This is the main frame of a four-wheeled indoor robot base; 1,000 are needed a year. Datum is its top face midway between the axles, x rearwards, y right, in mm. From below it takes the front axle (M4 at x −160, −138; y 0, ±52), the rear pivot's brackets (M4 at x 108.9, 189.1; y ±18, ±85), a battery (M4 at x ±70; y 42, 82) and a circuit board (M3 at x ±60; y −87, −1) with upward plugs along x −22, y −76 to −7. Cable clips and posts hang from M4 studs at (90, −12), (204, −12) and (±90, −34). An upper deck stands at (−160, ±110), where its M4 screws reach through into nuts in the front axle, and at (187, ±110), and brings in 785 N. A 22 mm stop button goes at (203, 60); a 23 mm switch and a 12 mm charging socket face rearwards at y −60 and −92, 30 below datum. Wheels of 152 mm turn beyond y ±162 at x ±149, 38 below datum, on 33 mm bearing housings with 44 mm feet at y ±135 to ±142; the rear pair swings 5° either way about a lengthwise axis at y 0, 34 below datum.

Nearly everything bolts to one flat face, so I make the frame from a single blank of 2 mm 5052-H32, laser-cut, folded and powder-coated. At 1,000 a year that needs no dies.

A flat deck 262 mm wide would be limp under 785 N. Its long edges therefore fold down 45° into shoulders, and between the wheels the shoulders fold again into skirts. At the front the sheet slopes down 30° for 39.5 mm and turns back into a lip. At the rear a 47 mm tail stiffens the edge and holds switch and charging socket; two flats in the socket's hole stop it turning.

The rear bearing housings swing up under the shoulders, so each shoulder is cut away there in an arch. Its upper corners have a 25 mm radius, because the upper deck's rear foot loads the sheet close by. A 16 × 69 mm window opens over the board's upward plugs. The stop button's hole is cut at 22.5 mm to leave room for the coating.

CAD program (build123d, mm):

```python
"""Body. The lower deck with nose, lip, wings, shoulders, skirts and tail; z = 0 is its top."""

import math
from build123d import *

WHEELBASE = 298
AXLE_X = WHEELBASE / 2
SHEET = 2
M4_CLEAR = 4.5
M3_PRESS, M4_PRESS = 4.2, 5.4  # holes for the M3 press-in standoff and the M4 clinch nut
STUD_D = 4
END_FLOAT = 0.1  # play between each of the pivot's bush flanges and its bracket
CARRIER_SCREW_X, CARRIER_SCREW_Y = 11, (-52, 0, 52)
BUSH_FLANGE = (22, 1)
PIVOT_BOSS_L = 54
CHEEK_X = PIVOT_BOSS_L / 2 + BUSH_FLANGE[1] + END_FLOAT
CHEEK_STUD_X, CHEEK_STUD_Y = 12, (18, 85)
DECK_Z = 114
DECK_HALF, DECK_FRONT = 131, -185  # to the corners of the folds
DECK_REAR, TAIL_H = 222.5, 47
NOSE_ANGLE, NOSE_L, NOSE_HALF = 30, 39.5, 121
LIP_H, LIP_HALF = 31, 96  # at its lower edge, between the wings
LIP_NOTCH_HALF, LIP_NOTCH_H = 61, 4.5
WING_ANGLE = 45
WING = [(-7, 0), (-9, 21), (23, 26)]  # down its fold, out from it
SHOULDER_ANGLE, SHOULDER_W, SHOULDER_TAPER = 45, 28.5, 3
SHOULDER_FRONT_W = 20  # over the front hub
ARCH_HALF, ARCH_TOP_HALF, ARCH_W, ARCH_R = 23, 14, 2.2, 25  # over the swinging hub, and well rounded, as the shoulder carries the hood's rear foot
SKIRT_HALF, SKIRT_H, SKIRT_FLARE = 107, 27, 3
APRON_HALF, APRON_H, APRON_LEAN = 65, 42.5, 3
STOP_X = 203
STOP_Y = 60
SWITCH_Y, CHARGE_Y, SWITCH_Z = -STOP_Y, -92, 84  # in the tail
STOP_HOLE, ROCKER_HOLE, CHARGE_HOLE, CHARGE_FLATS = 22.5, 23, 12.2, 11.2  # panel holes of a 22 mm button (22.3 once coated), a round rocker and an M12 barrel socket
FOOT_SCREWS = [(-AXLE_X - CARRIER_SCREW_X, 110), (187, 110)]
BATTERY, BATTERY_Y = (110, 68, 38), 62
CRADLE_HALF = BATTERY[0] / 2 + 4
CRADLE_STUD = (CRADLE_HALF + 11, 20)
BOARD_Y = -44
BOARD_HOLE = (60, 43)
ROW_X, DECK_WINDOW = -22, (16, -37, 32)  # the row on the board's back, and the window over it in the deck: width, and its two ends, measured leftwards (to -y) from the board's middle
CLIP_D = 8
CLIP_LEG = 8
CLIP_X, TAIL_CLIP_X = 90, 204  # the tail's loom hangs in two clips, and the rear axle's cheeks come up round it
POST_Y = -34


def tan(a):
    return math.tan(math.radians(a))


def four(x, y):
    return [(i * x, j * y) for i in (-1, 1) for j in (-1, 1)]


def setback(angle, t=SHEET):
    return 2 * t * tan(angle / 2)


def panel(face, points, rounded=(), r=2, t=SHEET, own=()):
    """Adds a flat panel; the corners whose numbers are listed get a radius. own: pairs of a corner's number and a radius of its own."""
    with BuildSketch(mode=Mode.PRIVATE) as outline:
        with BuildLine():
            Polyline(points, close=True)
        make_face()
        if rounded:
            fillet([outline.vertices().sort_by_distance(points[i])[0] for i in rounded], r)
        for i, radius in own:
            fillet(outline.vertices().sort_by_distance(points[i])[0], radius)
    extrude(face * outline.sketch, t, dir=-face.z_dir)


def fold(face, a, b, angle, t=SHEET):
    """Adds a bend on the left of the edge a-b, inward if positive. Gives the next panel's face: x along the edge, y away from the bend."""
    a, b = face.from_local_coords(a), face.from_local_coords(b)
    along = (b - a).normalized()
    centre = a - face.z_dir * (2 * t if angle > 0 else -t)
    hinge = Axis(centre, -along if angle > 0 else along)
    with BuildSketch(Plane(a, along, along.cross(face.z_dir)), mode=Mode.PRIVATE) as section:
        Rectangle((b - a).length, t, align=(Align.MIN, Align.MAX))
    revolve(section.sketch, hinge, abs(angle))
    start = a + along * (face.origin - a).dot(along)
    return Plane(centre + (start - centre).rotate(Axis((0, 0, 0), hinge.direction), abs(angle)), along, face.z_dir.rotate(Axis((0, 0, 0), hinge.direction), abs(angle)))


def pierce(face, places, d):
    with BuildSketch(face, mode=Mode.PRIVATE) as holes:
        with Locations(*places):
            Circle(d / 2)
    extrude(holes.sketch, -SHEET, mode=Mode.SUBTRACT)


CHEEK_STUDS = [(AXLE_X + x, y) for at in CHEEK_STUD_Y for x, y in four(CHEEK_X + CHEEK_STUD_X, at)]
CRADLE_STUDS = [(x, BATTERY_Y + y) for x, y in four(*CRADLE_STUD)]
CLIP_STUDS = [(x, -CLIP_D / 2 - CLIP_LEG) for x in (CLIP_X, TAIL_CLIP_X)]
POST_STUDS = [(s * CLIP_X, POST_Y) for s in (-1, 1)]
STUDS = CHEEK_STUDS + CLIP_STUDS + CRADLE_STUDS + POST_STUDS
STANDOFF_HOLES = four(*BOARD_HOLE)
STANDOFFS = [(x, BOARD_Y - y) for x, y in STANDOFF_HOLES]
AXLE_SCREWS = [(s * CARRIER_SCREW_X - AXLE_X, y) for s in (-1, 1) for y in CARRIER_SCREW_Y]
HOOD_SCREWS = [(x, s * y) for x, y in FOOT_SCREWS for s in (-1, 1)]

front, rear, half = DECK_FRONT + setback(NOSE_ANGLE), DECK_REAR - setback(90), DECK_HALF - setback(SHOULDER_ANGLE)
nose_l, lip_h = NOSE_L - setback(NOSE_ANGLE) - setback(90), LIP_H - setback(90)
edge = lambda x: SHOULDER_W - setback(SHOULDER_ANGLE) - setback(90) - x * tan(SHOULDER_TAPER)
skirt_h, apron_h, tail_h = SKIRT_H - setback(90), APRON_H - setback(90), TAIL_H - setback(90)
with BuildPart() as body:
    panel(Plane.XY, [(front, 0), (rear, 0), (rear, half), (front, half)])
    nose = fold(Plane.XY, (front, 0), (front, half), NOSE_ANGLE)
    panel(nose, [(0, 0), (half, 0), (NOSE_HALF, nose_l), (0, nose_l)])
    lip = fold(nose, (0, nose_l), (NOSE_HALF, nose_l), 90)
    root = (LIP_HALF, lip_h), (NOSE_HALF, SHEET)
    panel(lip, [(0, 0), (NOSE_HALF, 0), root[1], root[0], (LIP_NOTCH_HALF + LIP_NOTCH_H, lip_h), (LIP_NOTCH_HALF, lip_h - LIP_NOTCH_H), (0, lip_h - LIP_NOTCH_H)], (4, 5))
    wing = fold(lip, *root, WING_ANGLE)
    ends = [wing.to_local_coords(lip.from_local_coords(p)).X for p in root]
    panel(wing, [(ends[0], 0), (ends[1], 0), *((ends[1] - u, v) for u, v in WING)], (2, 3, 4), 1)
    shoulder = fold(Plane.XY, (front, half), (rear, half), SHOULDER_ANGLE)
    arch = [(AXLE_X + ARCH_HALF, edge(AXLE_X + ARCH_HALF)), (AXLE_X + ARCH_TOP_HALF, ARCH_W), (AXLE_X - ARCH_TOP_HALF, ARCH_W), (AXLE_X - ARCH_HALF, edge(AXLE_X - ARCH_HALF))]
    step = edge(-SKIRT_HALF) - SHOULDER_FRONT_W
    panel(shoulder, [(front, 0), (rear, 0), (rear, edge(rear)), *arch, (-SKIRT_HALF, edge(-SKIRT_HALF)), (-SKIRT_HALF - step, SHOULDER_FRONT_W), (front, SHOULDER_FRONT_W)], (2, 3, 6, 8, 9), own=[(4, ARCH_R), (5, ARCH_R)])
    root = [(x, edge(x)) for x in (-SKIRT_HALF, SKIRT_HALF)]
    skirt = fold(shoulder, *root, 90)
    ends = [skirt.to_local_coords(shoulder.from_local_coords(p)).X for p in root]
    panel(skirt, [(ends[1], 0), (ends[1] + SKIRT_FLARE, skirt_h), (APRON_HALF, skirt_h), (APRON_HALF - APRON_LEAN, apron_h), (APRON_LEAN - APRON_HALF, apron_h), (-APRON_HALF, skirt_h), (ends[0] - SKIRT_FLARE, skirt_h), (ends[0], 0)], range(1, 7))
    tail = fold(Plane.XY, (rear, half), (rear, 0), 90)
    panel(tail, [(0, 0), (-half, 0), (-half, tail_h), (0, tail_h)], (2,), 10)
    mirror(about=Plane.XZ)
    drop = DECK_Z - SWITCH_Z - setback(90)
    pierce(tail, [(-SWITCH_Y, drop)], ROCKER_HOLE)
    with BuildSketch(tail):
        with Locations((-CHARGE_Y, drop)):
            Circle(CHARGE_HOLE / 2)
            Rectangle(CHARGE_HOLE + 1, CHARGE_FLATS, mode=Mode.INTERSECT)
    extrude(amount=-SHEET, mode=Mode.SUBTRACT)
    pierce(Plane.XY, AXLE_SCREWS + HOOD_SCREWS[:2], M4_CLEAR)
    pierce(Plane.XY, HOOD_SCREWS[2:], M4_PRESS)
    pierce(Plane.XY, STUDS, STUD_D)
    pierce(Plane.XY, STANDOFFS, M3_PRESS)
    pierce(Plane.XY, [(STOP_X, STOP_Y)], STOP_HOLE)
    with BuildSketch():
        with Locations((ROW_X, BOARD_Y - DECK_WINDOW[1])):
            RectangleRounded(DECK_WINDOW[0], DECK_WINDOW[2] - DECK_WINDOW[1], 3, align=(Align.CENTER, Align.MAX))
    extrude(amount=-SHEET, mode=Mode.SUBTRACT)

result = body.part
```
